Connect a brass drive nut to the end eye of an actuator with 100 mm stroke. Both have M7 x 0.75 spigots 6 mm long, and their shoulders must stand 104.2 mm apart. With the rod drawn in, a turning 4 mm lead screw reaches through nearly its whole length without touching. The outside slides through a plastic bore of 9.05 mm, which is its front bearing; there is no dust wiper. Expect 60 N of push or pull, 350 N in a jam, and dusty indoor air. 5,000 are made a year.

The screw has to run inside, and boring 104 mm of solid bar would be slow, so the rod starts as 304 stainless tube, 9 mm outside with a 1.5 mm wall. It is sawn, faced to 104.2 mm and tapped at both ends. Stainless steel needs no plating that the plastic bore could wear through.

The tube is ordered with its outside ground to 9 h9, because plain drawn tube can be 0.1 mm over and would jam in the bore. That leaves 0.05 to 0.09 mm of play. Nothing wipes the rod, so fine dust can follow it in through that gap. The 6 mm inside leaves 1 mm all round the screw.

Each end is drilled to 6.25 mm for 9.5 mm and tapped for 7.5 mm, so a 6 mm spigot can't bottom before its shoulder meets the rod's face. Outside the M7 thread 1 mm of wall remains, or 25 mm², which carries 350 N at 14 MPa. A 0.3 mm lead-in starts the spigots, and the outer edges are broken by 0.1 mm so that they don't scrape the bore.

CAD program (CadQuery, mm):

```python
"""Push rod 100."""

import cadquery as cq

EDGE_BREAK = 0.2
LEAD_IN = 0.3
CAP_AHEAD = 5.5
CAP_WALL = 1.1
JAW_L = 2.3
TUBE_AHEAD = CAP_AHEAD - CAP_WALL
ROD_D = 9
EYE_AHEAD = 10
EYE_L = 8.3
EYE_NOSE = 4.3
ROD_BORE, ROD_THREAD, ROD_PITCH = 6, 7, 0.75  # tube 9 x 1.5, M7 x 0.75 in both ends
ROD_TAPPED, ROD_DRILLED, ROD_TAP_DRILL = 7.5, 9.5, ROD_THREAD - ROD_PITCH
ROD_AHEAD = EYE_AHEAD + EYE_NOSE - EYE_L
COAST, STOP_SPARE = 0.5, 0.4  # the unloaded rod's run past a switch, and what is then left to the hard stop
OVERRUN = COAST + STOP_SPARE
SLIDER_FRONT = OVERRUN + JAW_L - TUBE_AHEAD
NUT_COLLAR_L = 0.6
ROD_X = SLIDER_FRONT - NUT_COLLAR_L


def rod_length(stroke):
    return ROD_X + stroke + ROD_AHEAD


def rod_threads(stroke):
    """From and to of the rod's threads; a rod of 15 mm or less would be tapped right through."""
    length = rod_length(stroke)
    return [(0, ROD_TAPPED), (length - ROD_TAPPED, length)] if length > 2 * ROD_TAPPED else [(0, length)]


stroke = 100

rod = (
    cq.Workplane("XY")
    .circle(ROD_D / 2)
    .extrude(rod_length(stroke))
    .edges("%CIRCLE")
    .chamfer(EDGE_BREAK / 2)
    .faces(">Z")
    .workplane()
    .hole(ROD_BORE)
)
for end, depth in ((0, ROD_DRILLED), (rod_length(stroke), -ROD_DRILLED)):
    rod = rod.cut(cq.Workplane("XY", origin=(0, 0, end)).circle(ROD_TAP_DRILL / 2).extrude(depth))
for start, end in rod_threads(stroke):
    rod = rod.cut(cq.Workplane("XY", origin=(0, 0, start)).circle(ROD_THREAD / 2).extrude(end - start))
rod = rod.faces("<Z or >Z").edges(cq.selectors.RadiusNthSelector(0)).chamfer(LEAD_IN)

result = rod
```
